- Datum: x from the machine's middle, z from the bench.
- Purpose: tie together the front ends of a gluing machine's base profiles, and bond them electrically.
- Side rails: M5 threads at x ±219, z 32 and 105. Table guide: M4 at x ±45, z 93; two 4 mm pins, standing out 5 mm, at x ±38, z 114.7. Deck planks: M4 at x ±53.7 and ±198, z 114.
- A belt's M4 tension screw pulls here with 80 N at x 0, z 104.5.
- A control panel's hood closes over it: 456.2 mm between its side caps, underside at z 119.5. The caps' M3 screws come in sideways at z 50 and 90.
- Leads and the backs of controls pass around x -125 (z 35 to 85), x 0 (z 45 to 75) and x 125 (z 60 to 93). Mains connectors pass at x 122 to 136, z 21.7 to 40.3.
- The base pan's top is at z 21.5.
- 300 a year, indoors.

This is a flat piece with many holes and large openings, so I cut it by laser from 6061-T6 plate and drill it in a jig. Only the blind slot for one of the pins has to be milled. It is left bare: an anodised face would insulate the screws that bond the profiles.

The plate is 7.94 mm thick. That takes blind pin seats 5.5 mm deep without breaking through, and M3 threads in its side edges for the panel's caps. One pin enters a close hole and the other a slot, so the guide is placed without the two pins fighting over their spacing.

Three windows, 120 x 72, 90 x 40 and 130 x 40 mm, pass the controls and leads. The mains connectors reach down to 0.2 mm above the plate's lower edge, so a closed window would leave no usable web under them. They get a notch open at the bottom, 32 mm wide and up to z 44.

The top edge ends at z 119.2, 0.3 mm under the hood. The plate is 455.8 mm wide, which leaves 0.2 mm on each side between the hood's caps. At the full 456.2 mm there would be no gap, and a plate cut slightly over size would keep the hood from sliding on. The caps' screws pull the gap shut.

The model, in CadQuery:

```python
"""Front plate."""

import math
import cadquery as cq

PITCH = {3: 0.5, 4: 0.7, 5: 0.8, 6: 1.0}
CLEAR = {3: 3.4, 4: 4.5, 5: 5.5, 6: 6.6}
SHEET = 1.52
STOUT = 1.9
PIN_SLIP = 4.02
PIN_SLOT = (5.5, 4.03)
PIN_ROOM = 5.5
BASE_W = 460
DECK = 122
FOOT_H = 20
BASE_LOW = FOOT_H + SHEET
END_T = 7.94  # the plate's thickness
SIDE_W = 27
SIDE_PORT_X, SIDE_PORT_Z = BASE_W / 2 - 11, (32, 105)
PLANK_IN = 49.2
PLANK_OUT = BASE_W / 2 - SIDE_W - 0.5
PLANK_PORT_X, PLANK_PORT_Z = (PLANK_IN + 4.5, PLANK_OUT - 4.5), DECK - 8
FRONT_WINDOWS = ((-125, 66, 120, 72), (0, 60, 90, 40), (125, 76, 130, 40))  # x, z, width, height
ROCKER_WAY = ((112, 144), 44)  # the front plate's notch for the mains switch's receptacles: its sides and its top
PANEL_W, PANEL_WALL = BASE_W - 2 * STOUT, 2.5
PANEL_CAP_Z = (50, 90)  # the end caps' screws into the front plate
BED_PORT_Y = 45
BED_PORT_Z = (-24, 11)
BELT_Z = -12.5
END_PIN_Y, END_PIN_Z = 38, -2.3  # the table guide's pins: to either side of the middle, and up from Y_SEAT
Y_SEAT = 117


def pair(v, middle=0):
    return (middle - v, middle + v)


def drill(*steps):
    """A blind hole down from the origin, in steps of (diameter, depth); it ends in the drill's point."""
    line, top = [(0, 0)], 0
    for d, depth in steps:
        line += [(d / 2, -top), (d / 2, -depth)]
        top = depth
    line.append((0, -top - steps[-1][0] / 2 * math.tan(math.radians(20))))
    return cq.Workplane("XZ").polyline(line).close().revolve(360, (0, 0, 0), (0, 1, 0))


def tap(m, depth):
    """A blind metric thread, drilled three pitches deeper."""
    return drill((m, depth), (m - PITCH[m], depth + 3 * PITCH[m]))


def ream(d, depth):
    """A close blind hole, drilled a little deeper than it is reamed."""
    return drill((d, depth), (round(d - 0.2, 1), depth + 0.5))


FRAME_SCREWS = {5: [(x, z) for x in pair(SIDE_PORT_X) for z in SIDE_PORT_Z], 4: [(x, Y_SEAT + BED_PORT_Z[0]) for x in pair(BED_PORT_Y)]}
PLANK_SCREWS = [(side * x, PLANK_PORT_Z) for side in (-1, 1) for x in PLANK_PORT_X]
TENSION_Z = BELT_Z  # a tension screw pulls in line with its belt
END_PLATE_HOLES = {5: FRAME_SCREWS[5], 4: FRAME_SCREWS[4] + PLANK_SCREWS + [(0, Y_SEAT + TENSION_Z)]}

(left, right), roof = ROCKER_WAY
side, top = PANEL_W / 2 - 0.2, DECK - PANEL_WALL - 0.3  # gaps that let the hood slide on: at each side cap, and under its top
plate = (
    cq.Workplane("XZ")
    .polyline([(-side, BASE_LOW), (left, BASE_LOW), (left, roof), (right, roof), (right, BASE_LOW), (side, BASE_LOW), (side, top), (-side, top)])
    .close()
    .extrude(END_T)
    .edges("|Y")
    .filter(lambda e: abs(e.Center().z - roof) < 0.01)
    .fillet(4)
    .edges("|Y and (<Z or >Z)")
    .fillet(1)
)
for x, z, w, h in FRONT_WINDOWS:
    plate = plate.cut(cq.Workplane("XZ").center(x, z).rect(w, h).extrude(END_T).edges("|Y").fillet(8))

# The first pin places the piece in a hole, and the second clocks it in a slot.
pin_z = Y_SEAT + END_PIN_Z
plate = plate.cut(ream(PIN_SLIP, PIN_ROOM).rotate((0, 0, 0), (1, 0, 0), -90).translate((-END_PIN_Y, 0, pin_z)))
plate = plate.cut(cq.Workplane("XZ").center(END_PIN_Y, pin_z).slot2D(*PIN_SLOT).extrude(PIN_ROOM))

for m, holes in END_PLATE_HOLES.items():
    plate = plate.cut(cq.Workplane("XZ").pushPoints(holes).circle(CLEAR[m] / 2).extrude(END_T))

for way in (-1, 1):
    for z in PANEL_CAP_Z:
        plate = plate.cut(tap(3, 8).rotate((0, 0, 0), (0, 1, 0), way * 90).translate((way * side, -END_T / 2, z)))

result = plate
```
